Please design the middle section of a small servo's body, 40 × 20 mm outside, between seams at heights 5 and 27.5. Heights count from the servo's underside, X from its middle.

It holds the motor, 17 mm across, at X 10.2 from height 5.4 to 25.4, and must carry off its 2.4 W. A gear plate, 37.4 × 17.8 mm with edge pads reaching 37.66 × 18.06, rests at 25.4 and pushes sideways with up to 250 N. From it a bearing housing hangs round X −9.2, 16.5 mm across Y, with ears from X −18 to −0.4.

The bottom cover's lip, 37.4 × 17.8 mm, rises to 5.8. Board parts near the walls reach 6.25. Four M2 screws pass through on 35 × 15 mm. Two M1.6 screws from above end here, at X −3.7, Y ±8.1, with tips at 21.5. Indoor use; 20,000 a year.

Heat decides the material: aluminium 6063 spreads the motor's 2.4 W over the whole middle of the body. The section is the same along its length, so it is extruded, sawn to 22.5 mm, milled at the ends and anodised. An extrusion needs no draft, and the motor's bore is finished to 17.1 mm, leaving 0.05 mm a side for heat-sink compound and a wall of 1.45 mm at the sides and 1.25 mm at the end.

The screw holes open inward through 1.5 mm slits, so the die needs no thin free-standing cores for them. Away from the motor the outer walls are 1.6 mm.

Both ends get a 37.6 × 18 mm rebate. The upper one, 2.1 mm deep, forms the plate's ledge and grips its pads by 0.03 mm a side. The lower one, 2 mm deep, takes the lip and clears the board's parts by 0.75 mm. Two bosses on the long walls are tapped M1.6 for 5 mm, of which the screws use 3.9 mm.

CAD program (CadQuery, mm):

```python
"""Middle case."""

import math

import cadquery as cq

LENGTH = 40
WIDTH = 20
CORNER_R = 1
LOWER_SEAM = 5
UPPER_SEAM = 27.5
OUTPUT_X = -9.2
OUTPUT_CENTRES = 10.8
MOTOR_CENTRES = 8.6
CENTRE_X = OUTPUT_X + OUTPUT_CENTRES
MOTOR_X = CENTRE_X + MOTOR_CENTRES
ROOM_L, ROOM_W, ROOM_R = 37.6, 18, 1.6  # the rebates in both ends: length, width, corner radius
SLIP = 0.05
CASE_SCREWS = (35, 15)
CASE_HOLE_D = 2.2
COVER_SCREW_X = -3.7
COVER_SCREW_Y = 8.1
COVER_THREAD_L = 5
COVER_DRILL_L = 6.5
COVER_BOSS_R = 1.7
SMALL_THREAD, SMALL_PITCH = 1.6, 0.35
BAY_WALL, MOTOR_WALL, PORT_BOSS_R, PORT_SLIT, BAY_R = 1.6, 1.4, 2.4, 1.5, 0.6
LOWER_REBATE = 2
DECK_Z = 25.4
MOTOR_D = 17
MOTOR_BORE = MOTOR_D + 2 * SLIP
COVER_SCREWS = [(COVER_SCREW_X, side * COVER_SCREW_Y) for side in (-1, 1)]
CORNERS = [(sx * CASE_SCREWS[0] / 2, sy * CASE_SCREWS[1] / 2) for sx in (-1, 1) for sy in (-1, 1)]
HEIGHT = UPPER_SEAM - LOWER_SEAM


def level(z):
    return cq.Workplane("XY", origin=(0, 0, z))


def rounded_block(length, width, radius, z, height):
    """A block on this level with rounded upright edges."""
    return level(z).rect(length, width).extrude(height).edges("|Z").fillet(radius)


def electronics_bay():
    """The room beside the motor, clear of the screw ports and the cover screw bosses."""
    left = -LENGTH / 2 + BAY_WALL
    top = WIDTH / 2 - BAY_WALL
    port_x, port_y = -CASE_SCREWS[0] / 2, CASE_SCREWS[1] / 2
    port_mid = PORT_BOSS_R * math.sqrt(0.5)
    boss_half = math.sqrt(COVER_BOSS_R**2 - (top - COVER_SCREW_Y) ** 2)
    boss_tip = COVER_SCREW_Y - COVER_BOSS_R
    motor_r = MOTOR_D / 2 + MOTOR_WALL
    motor_edge = MOTOR_X - math.sqrt(motor_r**2 - top**2)
    return (
        level(LOWER_SEAM)
        .moveTo(left, port_y - PORT_BOSS_R)
        .lineTo(port_x, port_y - PORT_BOSS_R)
        .threePointArc((port_x + port_mid, port_y - port_mid), (port_x + PORT_BOSS_R, port_y))
        .lineTo(port_x + PORT_BOSS_R, top)
        .lineTo(COVER_SCREW_X - boss_half, top)
        .threePointArc((COVER_SCREW_X, boss_tip), (COVER_SCREW_X + boss_half, top))
        .lineTo(motor_edge, top)
        .threePointArc((MOTOR_X - motor_r, 0), (motor_edge, -top))
        .lineTo(COVER_SCREW_X + boss_half, -top)
        .threePointArc((COVER_SCREW_X, -boss_tip), (COVER_SCREW_X - boss_half, -top))
        .lineTo(port_x + PORT_BOSS_R, -top)
        .lineTo(port_x + PORT_BOSS_R, -port_y)
        .threePointArc((port_x + port_mid, -port_y + port_mid), (port_x, -port_y + PORT_BOSS_R))
        .lineTo(left, -port_y + PORT_BOSS_R)
        .close()
        .extrude(HEIGHT)
        .faces("<X or <Y or >Y")
        .edges("|Z")
        .fillet(BAY_R)
    )


# Electronics bay, motor pocket and four open screw ports
case = (
    rounded_block(LENGTH, WIDTH, CORNER_R, LOWER_SEAM, HEIGHT)
    .cut(electronics_bay())
    .cut(level(LOWER_SEAM).center(MOTOR_X, 0).circle(MOTOR_BORE / 2).extrude(HEIGHT))
    .cut(level(LOWER_SEAM).pushPoints(CORNERS).circle(CASE_HOLE_D / 2).extrude(HEIGHT))
)
for x, y in CORNERS:
    inward = (cq.Vector(MOTOR_X if x > 0 else OUTPUT_X, 0) - cq.Vector(x, y)).normalized()
    slit = (
        level(LOWER_SEAM)
        .center(x + inward.x * PORT_BOSS_R, y + inward.y * PORT_BOSS_R)
        .slot2D(2 * PORT_BOSS_R + PORT_SLIT, PORT_SLIT, math.degrees(math.atan2(inward.y, inward.x)))
        .extrude(HEIGHT)
    )
    case = case.cut(slit)

# Rebates for the deck and the bottom cover
for z, depth in ((DECK_Z, UPPER_SEAM - DECK_Z), (LOWER_SEAM, LOWER_REBATE)):
    case = case.cut(rounded_block(ROOM_L, ROOM_W, ROOM_R, z, depth))

# M1.6 for the cover screws
case = (
    case.copyWorkplane(level(DECK_Z))
    .pushPoints(COVER_SCREWS)
    .hole(SMALL_THREAD, COVER_THREAD_L)
    .pushPoints(COVER_SCREWS)
    .hole(SMALL_THREAD - SMALL_PITCH, COVER_DRILL_L)
)

result = case
```
